A door closer's spindle leaves its aluminium body at both ends. Design the part that closes each opening, carries the spindle's bearing and keeps the oil in.

- Datum: the outer face of the body's boss, 22.5 mm from the spindle's middle. The boss is 30.6 mm across.
- Opening: a 25 mm bore 2.7 mm deep with a lead-in, then an M24 x 1 thread.
- Bearing: a drawn-cup needle bearing, 16 mm outside and 10 mm long, on a 12 mm shaft. Radial load 3 kN.
- A 1 mm thrust washer, 19 mm across, lies between this part and the gear's face, which is 13.5 mm below the datum. Leave 0.15 mm of end play.
- The arm's hub turns 3.8 mm above the datum.
- Oil at up to 60 bar.
- 100,000 a year.

This is a round part with a thread, a seal groove and a precise bore, so I turn it from free-cutting steel bar and blacken it. Thread and bearing seat are cut in one chucking, which keeps them in line.

The inner end lies 12.35 mm below the datum: 13.5 less the washer and the end play. The bearing's bore is 15.977 mm, because a thin drawn cup takes its size and its grip from its seat. The same bore runs on 3.2 mm to hold a 12 x 2.5 mm O-ring on the shaft, squeezed about 20%. A lip with a 12.2 mm hole backs it.

Outside, a groove 22.6 mm in diameter holds a 1.5 mm O-ring in the 25 mm bore, also at 20%. At 60 bar the oil pushes with 2.3 kN on the area between the 25 mm bore and the 12 mm shaft, which the thread carries. A 28 mm flange stops on the boss. The 22 mm hexagon for tightening ends 3.5 mm above the datum, 0.3 mm under the hub.

CAD program (CadQuery, mm):

```python
"""Bearing cap."""

import math

import cadquery as cq

BOSS_Z = 22.5
CAP_M = 24
CAP_NECK = (22.6, 2, 0.7)
CAP_SEAT_D = 25
LAND_PLAY = 0.2
CAP_THREAD_L, CAP_NOSE_D, CAP_FLANGE_D, CAP_FLANGE_T, CAP_HEX, CAP_TOP = 7, 22.8, 28, 1.2, 22, 3.5
BEARING_D = 16
BEARING_L = 10
GLAND_L = 3.2
LIP_D = 12.2
CUP_SEAT_D = BEARING_D - 0.023  # 16 N7 at its tightest: the drawn cup takes its size and its hold from the bore
WASHER_T = 1
END_PLAY = 0.15
GEAR_W = 18
CAP_NOSE = GEAR_W / 2 + WASHER_T + END_PLAY - BOSS_Z


def section(points):
    """Half section of a round piece from (diameter, z) corners."""
    return cq.Workplane("XZ").polyline([(d / 2, z) for d, z in points]).close()


def neck(m, seat_d, flange_d, d, width, land):
    """From the end of a closure's thread, through its O-ring groove and land, to the flange's rim."""
    return [(m, -land - width), (d, -land - width), (d, -land), (seat_d - LAND_PLAY, -land), (seat_d - LAND_PLAY, 0), (flange_d, 0)]


CAP_NOSE_OUTLINE = [(CAP_NOSE_D - 0.6, CAP_NOSE), (CAP_NOSE_D, CAP_NOSE + 0.3), (CAP_NOSE_D, -CAP_THREAD_L), (CAP_M, 0.6 - CAP_THREAD_L)]
GLAND_Z = CAP_NOSE + BEARING_L + GLAND_L

cap = section([(CUP_SEAT_D, CAP_NOSE), *CAP_NOSE_OUTLINE, *neck(CAP_M, CAP_SEAT_D, CAP_FLANGE_D, *CAP_NECK), (CAP_FLANGE_D, CAP_FLANGE_T),
               (LIP_D, CAP_FLANGE_T), (LIP_D, GLAND_Z), (CUP_SEAT_D, GLAND_Z)]).revolve(360, (0, 0, 0), (0, 1, 0))
hexagon = (
    cq.Workplane("XY", origin=(0, 0, CAP_FLANGE_T))
    .polygon(6, CAP_HEX / math.cos(math.pi / 6))
    .circle(LIP_D / 2)
    .extrude(CAP_TOP - CAP_FLANGE_T)
)

result = cap.union(hexagon)
```
